This is the chest skin of a kindergarten robot, with a sliding pane in it that hides moving sensors. Datum: the centre line, in the seam plane with the rear skin, at the skin's lower edge.
- Rear skin at the seam: 353 mm wide, top edge 494 mm up, upper corners about 50 mm.
- Neck: a round collar, 124 mm in diameter, on the datum's vertical.
- Pane: 109 mm wide, 3 mm thick, 479 mm high, front face 136.7 mm forward. It slides 17 mm to the left behind the skin and then bares a sensor slot at x 42 to 49. Its 14 mm wide tab, worked by hand, ends 490 mm up.
- Arms: two M4 screws a side, 22 mm forward, 125 and 365 mm up.
- Frame: two bars behind the pane, screwed to the frame, hold the skin. Their ends are bonded inside it beside the window, at x ±83 to ±102, 17 to 41 and 440 to 464 mm up.
- A child may pull on it with 100 N. Wiped with disinfectant. 300 a year.

A skin half a metre high at 300 a year calls for vacuum forming, here in ABS with a 3 mm wall. It is drawn forward from the seam, so the sides lean 3 degrees. The draw nearly doubles the sheet's area, so the sheet must start at about 6 mm: 3 mm sheet would end near 1.6 mm on average.

The pane sets the front. It needs a flat wall to slide behind, and its left edge travels out to x −71. I raise a flat band to 140 mm forward, flat to about x ±73. Its inside lies at 137 mm, which leaves the pane 0.3 mm.

A routed window, 102 mm wide and 471 mm high, shows the pane and keeps its sides and top edge covered when shut. When the pane is open, the sensor slot lies inside the window. The tab comes up through a slot 4 mm wide in the shoulder, too narrow for a finger.

Half of a 125 mm hole fits round the neck. The bottom stays open, and four 4.5 mm holes take the arms' screws.

The model, in build123d:

```python
"""Torso front."""

import math
from functools import cache
from build123d import *

WALL = 3  # formed ABS shells
RUN_OUT = 8  # the formed surface runs this far past a trim line
SEAM = 0.2  # each half stops this far short of the parting
DRAFT = 3
LEAN = math.tan(math.radians(DRAFT))
RIM_Z = 713
TORSO_Z, TORSO_TOP, CHEST_Y, BACK_Y = 811, 1305, 140, 138
TORSO_HALF = 176.5
SIDE = [(-RUN_OUT, TORSO_HALF + RUN_OUT * LEAN, TORSO_TOP, 52, 42, 0), (105, TORSO_HALF - 105 * LEAN, TORSO_TOP - 6, 56, 36, 58)]
CHEST = [*SIDE, (128, 88, TORSO_TOP - 7.5, 18, 22, 7), (CHEST_Y, 80, TORSO_TOP - 8.5, 16, 18, 7), (CHEST_Y, 68, TORSO_TOP - 17, 8, 8, 0)]
BACK = [*SIDE, (BACK_Y, 120, TORSO_TOP - 22, 40, 30, 28), (BACK_Y, 80, TORSO_TOP - 55, 16, 16, 0)]
STRIPE_W, STRIPE_TOP = 102, 1282
ARM_Z = 1056
ARM_Y = -22
NECK_D = 124
CLEAR = {3: 3.4, 4: 4.5, 5: 5.5, 6: 6.6, 8: 9, 10: 10.5}  # clearance holes
STRIPE_T = 3
STRIPE_GAPS = (0.3, 0.4)
STRIPE_Y = WALL + STRIPE_GAPS[0] + STRIPE_T - CHEST_Y
TAB_SLOT = 54
ARM_SCREW = 120
FRONT = Plane(origin=(0, 0, 0), x_dir=(1, 0, 0), z_dir=(0, -1, 0))  # x to the right, y up, z toward the child
REAR = Plane(origin=(0, 0, 0), x_dir=(-1, 0, 0), z_dir=(0, 1, 0))


def mix(a, b, t):
    return tuple(p + (q - p) * t for p, q in zip(a, b))


def bezier(points, t):
    while len(points) > 1:
        points = [mix(a, b, t) for a, b in zip(points, points[1:])]
    return points[0]


def blended(rows):
    """The runs of a profile through rows: straights, and a round at each inner row as long as its last size says."""
    sizes, runs = [r[:-1] for r in rows], []
    here = sizes[0]
    for k in range(1, len(rows)):
        a, b = sizes[k - 1], sizes[k]
        length = math.hypot(a[0] - b[0], max(abs(a[1] - b[1]), abs(a[2] - b[2])))
        leave, reach = (r[-1] / max(length, rows[k - 1][-1] + rows[k][-1]) for r in (rows[k - 1], rows[k]))
        begin, end = mix(a, b, leave), mix(b, a, reach)
        if leave:
            runs.append([here, mix(here, a, 0.6), mix(begin, a, 0.6), begin])
        if leave + reach < 0.999:
            runs.append([begin, end])
        here = end
    return runs


def lofted(outline, spans, rows, wall=0.0, shut=True):
    """A smooth solid through the rings outline(u, *row), u from 0 to spans, less wall all over. Both ends are flat; shut: the last one has its wall too."""
    runs = blended(rows)

    def spot(u, v):
        k = min(max(int(v), 0), len(runs) - 1)
        return Vector(outline(u, *bezier(runs[k], v - k)))

    @cache
    def skin(u, v, e=1e-7):
        return spot(u, v) - (spot(u + e, v) - spot(u - e, v)).cross(spot(u, v + e) - spot(u, v - e)).normalized() * wall if wall else spot(u, v)

    def handles(count, step=0.004):
        return [[(k, 1)] if i == 0 else [(k, 1 - 1 / 3 / step), (k + i * step, 1 / 3 / step)] for k in range(count + 1) for i in (-1, 0, 1)][1:-1]

    net = [[sum((skin(u, v) * (p * q) for u, p in across for v, q in along), Vector()) for across in handles(spans)] for along in handles(len(runs))]
    closed = (spot(0, 0) - spot(spans, 0)).length < 1e-6
    for ring in net:
        if closed:
            ring[-1] = ring[0]
        else:
            ring[0].Y = ring[-1].Y = spot(0, 0).Y
    for k, v in ((0, 0), (-1, len(runs))):
        a, b, c = (spot(spans * f, v) for f in (0, 0.3, 0.6))
        way = (b - a).cross(c - a).normalized()
        net[k] = [p - way * ((p - a).dot(way) + wall * (shut and k < 0)) for p in net[k]]
    faces = [Face.make_bezier_surface([ring[3 * i:3 * i + 4] for ring in net[3 * j:3 * j + 4]]) for j in range(len(runs)) for i in range(spans)]
    curves = lambda points: [Edge.make_bezier(*points[i:i + 4]) for i in range(0, len(points) - 1, 3)]
    chords = [[] if closed else [Edge.make_line(ring[0], ring[-1])] for ring in (net[0], net[-1])]
    faces += [Face(Wire(curves(ring) + chord)) for ring, chord in zip((net[0], net[-1]), chords)]
    if not closed:
        faces.append(Face(Wire([*curves([ring[0] for ring in net]), *curves([ring[-1] for ring in net]), *chords[0], *chords[1]])))
    return Solid(Shell(faces))


def oblong(u, a, b, ra, rb, full=0.56, parts=1):
    """A point on a rectangle 2a x 2b with corners ra x rb: each side is one span and each corner is parts spans."""
    turn, t = divmod(u % (4 * parts + 4), parts + 1)
    if turn % 2:
        a, b, ra, rb = b, a, rb, ra
    x, y = (a, (b - rb) * (2 * t - 1)) if t < 1 else bezier([(a, b - rb), (a, b - rb + full * rb), (a - ra + full * ra, b), (a - ra, b)], (t - 1) / parts)
    return [(x, y), (-y, x), (-x, -y), (y, -x)][int(turn) % 4]


def slab(x0, x1, y0, y1, z0, z1):
    return Solid.make_box(x1 - x0, y1 - y0, z1 - z0, Plane((x0, y0, z0)))


@cache
def torso_body(front, wall):
    rows, foot = (CHEST, TORSO_Z - 70) if front else (BACK, RIM_Z - 90)
    middle = (foot + TORSO_TOP) / 2
    body = lofted(lambda u, y, a, top, ra, rb: (*oblong(u, a, top - middle, ra, rb, 0.5), y), 8, rows, wall)
    return Pos(0, 0, middle - TORSO_Z) * (FRONT if front else REAR).location * body


def pane(plane, w, h, r, x=0, y=0):
    """A rounded rectangle on a plane; a circle if r is half of both sides."""
    with BuildSketch(plane, mode=Mode.PRIVATE) as shape:
        with Locations((x, y)):
            if 2 * r < min(w, h):
                RectangleRounded(w, h, r)
            elif w == h:
                Circle(r)
            else:
                SlotOverall(max(w, h), min(w, h), rotation=90 * (h > w))
    return shape.sketch.face()


def disc(plane, d, x=0, y=0):
    return pane(plane, d, d, d / 2, x, y)


def shell(body, box, openings=(), holes=(), wall=WALL):
    """A formed shell: the body less its inside, trimmed to a box. openings: (name, outline, depth); holes: (place, diameter)."""
    with BuildPart() as formed:
        add(body(0))
        add(slab(*box), mode=Mode.INTERSECT)
        add(body(wall), mode=Mode.SUBTRACT)
        for _, face, depth in openings:
            extrude(face, amount=-depth, mode=Mode.SUBTRACT)
        for place, d in holes:
            with Locations(place):
                Hole(d / 2, 2 * wall)
    return formed.part


def neck_opening(plane):
    return ("neck", disc(plane, NECK_D + 1), 24)


def torso_openings(front):
    top = Plane.XY.offset(TORSO_TOP + 1 - TORSO_Z)
    stripe = ("stripe window", pane(FRONT.offset(CHEST_Y + 1), STRIPE_W, STRIPE_TOP - TORSO_Z + 10, 4, 0, (STRIPE_TOP - TORSO_Z - 10) / 2), 6)
    tab = ("slot for the guard's tab", pane(top, TAB_SLOT, 3.969, 2, 0, STRIPE_Y - STRIPE_T / 2), 15)
    return [stripe, neck_opening(top), tab] if front else [neck_opening(top)]


def arm_place(side):
    """On the torso's side, z outward and y up."""
    return Pos(side * (TORSO_HALF + ARM_Y * LEAN), ARM_Y, ARM_Z) * Rot(0, 0, -side * DRAFT) * Plane((0, 0, 0), (0, side, 0), (side, 0, 0)).location


holes = [(Pos(0, 0, -TORSO_Z) * arm_place(side) * Pos(0, y), CLEAR[4]) for side in (-1, 1) for y in (-ARM_SCREW, ARM_SCREW)]

result = shell(lambda wall: torso_body(True, wall), (-200, 200, -200, -SEAM, 0, 600), torso_openings(True), holes)
```
